Users set a vacuum gauge by pressing small buttons that lie 3.5 mm below its surface, behind 1.3 mm holes, and this is the grip of the loose tool they do it with. It holds a steel pin 1 mm in diameter and 20 mm long, which must stand out at least 5 mm, and it passes on a push of 2.2 N over 0.25 mm without letting the pin slip or turn. The tool is packed with every gauge, so 20,000 a year are needed, and it lives in tool drawers and pump rooms.

The pin has to stay put for years in a cheap grip, so PA6-GF30 is moulded round it, with no glue or press fit.

The grip is 59.5 mm long and 4 mm in diameter, held like a pencil. Its rear flares to a 5.7 mm head, which gives the finger something to push on. The plastic holds 7.5 mm of the pin and leaves 12.5 mm standing out, well over the 3.75 mm that a button needs at full travel. A 3 mm nose tapers to 1.6 mm, so the user can see the hole.

The mould parts along the length. One side has a flat 0.5 mm deep, from 12.5 mm along the grip to the nose, which gives the ejector pins a level face. Their two 2 mm marks are sunk 0.1 mm, so no burr stands up under the fingers.

CAD program (build123d, mm):

```python
"""Tool handle."""

from build123d import *

EDGE = 0.3
HANDLE_D, HANDLE_L, HEAD_D, FLARE_L, NOSE_L = 4, 59.5, 5.7, 5, 3
FLAT_X, FLAT_DEPTH, RAMP_L = 12.5, 0.5, 1
MARKS_X, MARK_D, MARK_DEPTH = (15.5, 50.5), 2, 0.1
NEEDLE_D = 1
NEEDLE_OUT = 12.5
NEEDLE_L = 20

r, flat = HANDLE_D / 2, HANDLE_D / 2 - FLAT_DEPTH
with BuildPart() as handle:
    with BuildSketch() as section:
        with BuildLine():
            Polyline((FLARE_L, r), (HANDLE_L - NOSE_L, r), (HANDLE_L, 0.8), (HANDLE_L, 0),
                     (0, 0), (0, HEAD_D / 2), (0.8, HEAD_D / 2))
            TangentArc((FLARE_L, r), (0.8, HEAD_D / 2), tangent=(-1, 0))
        make_face()
        fillet(section.vertices().group_by(Axis.Y)[-1], EDGE)
        with Locations((HANDLE_L + NEEDLE_OUT - NEEDLE_L / 2, 0)):
            Rectangle(NEEDLE_L, NEEDLE_D, mode=Mode.SUBTRACT)
    revolve(axis=Axis.X)
    with BuildSketch(Plane.XZ):
        Polygon((FLAT_X, flat), (HANDLE_L, flat), (HANDLE_L, r + FLAT_DEPTH),
                (FLAT_X - 2 * RAMP_L, r + FLAT_DEPTH), align=None)
    extrude(amount=r, both=True, mode=Mode.SUBTRACT)
    # Sunk seats of the ejector pins
    with Locations([(x, 0, flat) for x in MARKS_X]):
        Hole(MARK_D / 2, MARK_DEPTH)

result = handle.part
```
